This part finishes the front end of a wheelchair's armrest. The armrest is an aluminium box tube, 36 mm wide and 50 mm high outside, 32 × 46 mm inside, cut off square. A soft pad as wide as the tube lies on its top and runs on 28 mm past the cut, where this part must support it. The rider's push when he stands up is taken by the tube, 98 mm behind the cut; what reaches the end is a gripping hand and knocks against tables and door frames. It is always in view, in sun and rain. 2,000 are needed a year.

Sun and knocks point to ASA, which keeps its colour outdoors and is tough enough for door frames. It is injection moulded in its final colour, so a scratch does not show another one beneath.

A plug 16 mm deep goes into the tube and is glued; 0.1 mm on each side is left for the glue. A hand that grips the end may pull on it, but the glue holds on about 2,400 mm²: even at 0.5 N/mm² that is 1,200 N, more than a hand pulls, so no screw is needed.

The head has the tube's outline and carries the pad for its full 28 mm at the top. Its front stands upright for about 8 mm below the pad, then slants back to about 12 mm at the bottom; the bend between the two is rounded. The front's side and lower edges have a radius of 2 mm, as they would otherwise be sharp just where a hand grips the end. The upper edge lies under the pad and stays square. It is hollow from the plug's end, as a solid block of this size would sink at its faces; the plug's walls are about 2.2 mm thick, and the front 2.5 mm. The head's top, bottom and sides come to 4.5 mm, as the core must draw out through the narrower plug. That is thick for ASA and may still sink a little, so the gate goes on the head's top at the parting line, hidden under the pad, where it feeds these walls first; the first mouldings must show whether the faces stay flat. Plug and head taper by 0.6 and 0.8 degrees, away from the tube's cut, where the mould parts.

CAD program (CadQuery, mm):

```python
"""Armrest tip. z = 0 is the tube's cut; z points forward, out of the tube, and y up to the pad."""

import cadquery as cq

WALL = 2.5  # mouldings
TUBE_WALL = 2
REST_BEAM = (36, 50)
TIP_LENGTH = 28
TIP_EDGE = 2  # the radius of the front's side and lower edges, where a hand grips


def drafted(w, h, r, z0, z1, draft, y=0, corners=None):
    """A rounded rectangle drawn from z0 to z1, narrowing by the draft."""
    return (
        cq.Workplane("XY", origin=(0, y, z0))
        .sketch()
        .rect(w, h)
        .vertices(corners)
        .fillet(r)
        .finalize()
        .extrude(z1 - z0, taper=draft)
    )


def tube_plug(head, w, h, depth, wall=TUBE_WALL, gap=0.2):
    """A head on z = 0 with a spigot for a tube of w x h; the gap takes the glue."""
    return head.union(drafted(w - 2 * wall - gap, h - 2 * wall - gap, 1, 0, -depth, 0.6))


def side_profile(wall=0.0):
    """The tip's shape from the side, with its sloping front, set in by wall."""
    w, h = REST_BEAM
    profile = (
        cq.Workplane("YZ")
        .polyline([(-h, -30), (h, -30), (h, TIP_LENGTH), (h / 2 - 8, TIP_LENGTH), (-h, 2)])
        .close()
    )
    if wall:
        profile = profile.offset2D(-wall)
    return (
        profile.extrude(w, both=True)
        .edges(cq.selectors.NearestToPointSelector((0, h / 2 - 8, TIP_LENGTH - wall)))
        .fillet(10 - wall)
    )


def on_front_edge(e):
    c = e.Center()
    return c.z > 10 and c.y < REST_BEAM[1] / 2 - 1 and (c.y < 0 or abs(c.x) > 1)


w, h = REST_BEAM

# its upper corners are rounded last, or the front's radius would run on round them into the upper edge
head = (
    drafted(w, h, 3, 0, TIP_LENGTH + 1, 0.8, corners="<Y")
    .intersect(side_profile())
    .edges()
    .filter(on_front_edge)
    .fillet(TIP_EDGE)
)
# the upper corners; 0.02 wider, so that it cuts nothing else
head = head.intersect(
    drafted(w + 0.04, 1.5 * h + 0.04, 3.02, 0, TIP_LENGTH + 1, 0.8, y=-h / 4)
)

blank = tube_plug(head, w, h, 16)

inset = TUBE_WALL + 2.3
cuts = drafted(w - 2 * inset, h - 2 * inset, 2, -16, TIP_LENGTH + 1, 0.8).intersect(
    side_profile(WALL)
)

result = blank.cut(cuts)
```
